We need 1,000 propellers a year for a quadcopter, turning anticlockwise seen from above. Each must lift 4.4 N at 4,200 rpm for long hovers, and 10.5 N at 6,500 rpm, where the motor gives 0.18 N m. It sits on a flat seat 18 mm across, with shallow radial grooves from 5.2 mm radius outward, round a 6 mm stud 19 mm high. A 15 mm washer and a nut clamp it from above and need the stud's top 9 mm. The swept circle may be up to 400 mm. Imbalance shakes a camera on the same frame.

At 6,500 rpm the motor gives 0.18 × 681 = 123 W. Lifting 10.5 N ideally takes 82 W with a 300 mm disc but 98 W with 250 mm, which is more than a small propeller's efficiency allows. So I take two blades, 300 mm across, with a pitch of 114 mm.

The chord is widest, 26.5 mm, at 80 mm radius and falls to 9 at the tip. Thickness runs from 4.4 mm at the root to 1.3 at the tip, so most material is where the bending is. Glass-filled nylon, injection moulded, keeps the blades stiff. Their edges end in a 0.8 mm land, because a sharp edge wouldn't fill.

The hub is 14 mm across, which reaches onto the grooves, and 9 high, which leaves 10 mm of stud. Its bore is reamed to 6.03 mm after moulding: 0.03 mm of play on the stud keeps the propeller centred.

The model, in CadQuery:

```python
"""CCW propeller."""

import math
import cadquery as cq

DRAFT = 1
PROP_D, PROP_PITCH, PROP_HUB_D, PROP_HUB_H, BLADE_Z = 300, 114, 14, 9, 5
PROP_BORE, BORE_CHAMFER = 6.03, 0.6  # a stock oversize reamer, since the stud keeps the size of its M6 thread
BLADE_ROOT_SLOPE, BLADE_TWIST_X = 0.68, 22
BLADE_ROOT_X, BLADE_CAMBER = 4, 0.055  # the mean line's rise, as a share of the chord
BLADE_LAND = 0.8  # blunt edges, so that the mould fills
BLADE_ROWS = ((0, 9, 0, 4.4), (12, 9.5, 1, 4.4), (25, 12.5, 2, 3.6), (50, 21, 1, 3), (80, 26.5, 0, 2.6), (110, 23.5, 0, 2.2), (133, 16, -0.5, 1.7), (PROP_D / 2, 9, -1, 1.3))


def blend(rows, x):
    """The row at x, on curves that pass through the given rows without overshooting them."""
    rates = [[(v - u) / (b[0] - a[0]) for u, v in zip(a, b)] for a, b in zip(rows, rows[1:])]
    slopes = [rates[0], *([2 * p * q / (p + q) if p * q > 0 else 0 for p, q in zip(a, b)] for a, b in zip(rates, rates[1:])), rates[-1]]
    k = max(i for i in range(len(rows) - 1) if rows[i][0] <= x or i == 0)
    step = rows[k + 1][0] - rows[k][0]
    t = (x - rows[k][0]) / step
    return [(1 + 2 * t) * (1 - t) ** 2 * a + t * (1 - t) ** 2 * step * p + t * t * (3 - 2 * t) * b + t * t * (t - 1) * step * q
            for a, b, p, q in zip(rows[k], rows[k + 1], slopes[k], slopes[k + 1])][1:]


def lean(height, angle=DRAFT):
    return height * math.tan(math.radians(angle))


BLADE_STATIONS = [PROP_D / 2 * k / 24 for k in range(25)]


def mean_line(x, hand, t):
    """The point (y, z) of the blade's mean line at radius x, a share t of the way from the leading to the trailing edge."""
    chord, lead, _ = blend(BLADE_ROWS, x)
    grown = math.sin(math.pi / 2 * min(x / BLADE_TWIST_X, 1))
    slope = min(BLADE_ROOT_SLOPE * grown, PROP_PITCH / (2 * math.pi * x)) if x else 0
    ahead = (0.5 - t) * chord
    return hand * (lead + ahead), BLADE_Z + slope * ahead + 4 * t * (1 - t) * BLADE_CAMBER * grown * chord


def blade_section(x, hand):
    """A cambered aerofoil, its thickness laid evenly about the mean line, with a narrow land at both edges."""
    thick = blend(BLADE_ROWS, x)[2]
    shape = ((0, 0), (0.06, 0.5), (0.18, 0.87), (0.35, 1), (0.55, 0.82), (0.78, 0.42), (1, 0))
    upper, lower = [], []
    for t, full in shape:
        y, z = mean_line(x, hand, t)
        half = (BLADE_LAND + full * (thick - BLADE_LAND)) / 2
        upper.append((y, z + half))
        lower.append((y, z - half))
    return (
        cq.Workplane("YZ", origin=(x, 0, 0))
        .spline(upper)
        .lineTo(*lower[-1])
        .spline(lower[-2::-1], includeCurrent=True)
        .close()
        .val()
    )


def make_propeller(hand):
    # Each is balanced on a mandrel in its reamed bore, to 1 g mm, by sanding the heavier blade's back
    sections = [blade_section(x, hand) for x in (BLADE_ROOT_X, *BLADE_STATIONS[2:])]
    blade = cq.Workplane(obj=cq.Solid.makeLoft(sections))
    hub = (
        cq.Workplane("XZ")
        .polyline([
            (PROP_BORE / 2 + BORE_CHAMFER, 0),
            (PROP_HUB_D / 2 - lean(BLADE_Z), 0),
            (PROP_HUB_D / 2, BLADE_Z),
            (PROP_HUB_D / 2 - lean(PROP_HUB_H - BLADE_Z), PROP_HUB_H),
            (PROP_BORE / 2, PROP_HUB_H),
            (PROP_BORE / 2, BORE_CHAMFER),
        ])
        .close()
        .revolve(360, (0, 0, 0), (0, 1, 0))
    )
    return hub.union(blade).union(blade.rotate((0, 0, 0), (0, 0, 1), 180))


result = make_propeller(1)
```
